Inside a robot wrist, a small gear on an 8 mm ground shaft drives the last joint. Levels are measured along the shaft from the wrist's middle plane.

- It turns a gear of module 1 with 64 teeth and 8 mm width, from level 67 to 75, at 48 mm centre distance. The ratio is 2:1.
- A ball bearing begins at level 84. Its inner ring is 12.5 mm across, and the gear must locate against that ring only.
- Just before the bearing, from level 80.5, the shaft passes through a fixed hole of 18 mm.
- The room round the teeth is 38 mm across.
- Peak torque is 0.6 N m, in both directions, at up to 5,300 rpm, in grease.
- Backlash shows at the torch, so the gear must not slip or rock on its shaft.
- We need 30 a year.

Half of 64 gives 32 teeth of module 1, with a tip diameter of 34 mm. That leaves 2 mm all round in the 38 mm room. The face is 8 mm wide, like its mate.

The tooth force is only 0.6 N m / 16 mm = 38 N, so the teeth are lightly loaded. I use tempered 42CrMo4 for wear. It is turned and then hobbed, with 0.05 mm taken off the tooth thickness for backlash.

A hub 15 mm across runs from the teeth toward the bearing and passes through the 18 mm hole with 1.5 mm to spare. Its last 2 mm taper to 12 mm, so it touches only the inner ring. It also lengthens the bore to 17 mm, which keeps the gear from rocking.

The bore is 7.99 mm, a light press on the shaft. An M3 set screw at level 78.5 secures it, with its hole in the hub and clear of the teeth.

The part in CadQuery (millimetres):

```python
"""J6 pinion."""

from math import acos, cos, degrees, pi, radians, sin, tan
import cadquery as cq


def polar(radius, angle):
    return (radius * cos(radians(angle)), radius * sin(radians(angle)))


J6_MODULE = 1
J6_TEETH = (32, 64)
J6_GEAR_Y = 67
J6_GEAR_W = 8


def gear(module, teeth, backlash, z, width):
    """Involute teeth of 20 degrees, the first one on +x."""
    pitch = module * teeth / 2
    base, root, tip = pitch * cos(radians(20)), pitch - 1.25 * module, pitch + module
    involute = lambda r: tan(acos(base / r)) - acos(base / r)
    half = lambda r: degrees((pi * module / 2 - backlash) / (2 * pitch) + involute(pitch) - involute(max(r, base)))
    mid = (root + tip) / 2
    profile = cq.Workplane("XY", origin=(0, 0, z)).moveTo(*polar(root, -half(root)))
    for k in range(teeth):
        middle = 360 * k / teeth
        if k:
            profile = profile.lineTo(*polar(root, middle - half(root)))
        profile = (
            profile
            .threePointArc(polar(mid, middle - half(mid)), polar(tip, middle - half(tip)))
            .lineTo(*polar(tip, middle + half(tip)))
            .threePointArc(polar(mid, middle + half(mid)), polar(root, middle + half(root)))
        )
    return profile.close().extrude(width)


def turned(profile):
    """A body of revolution about z, from (diameter, z) round its half section."""
    return (
        cq.Workplane("XZ")
        .polyline([(d / 2, z) for d, z in profile])
        .close()
        .revolve(360, (0, 0, 0), (0, 1, 0))
    )


hub = turned([(0, J6_GEAR_Y + J6_GEAR_W), (15, J6_GEAR_Y + J6_GEAR_W), (15, 82), (12, 84), (0, 84)])
set_screw = cq.Workplane("YZ", origin=(0, 0, 78.5)).circle(3 / 2).extrude(8)

pinion = (
    gear(J6_MODULE, J6_TEETH[0], 0.05, J6_GEAR_Y, J6_GEAR_W)
    .union(hub)
    .faces(">Z")
    .workplane(origin=(0, 0, 84))
    .hole(7.99)
    .cut(set_screw)
)

result = pinion
```
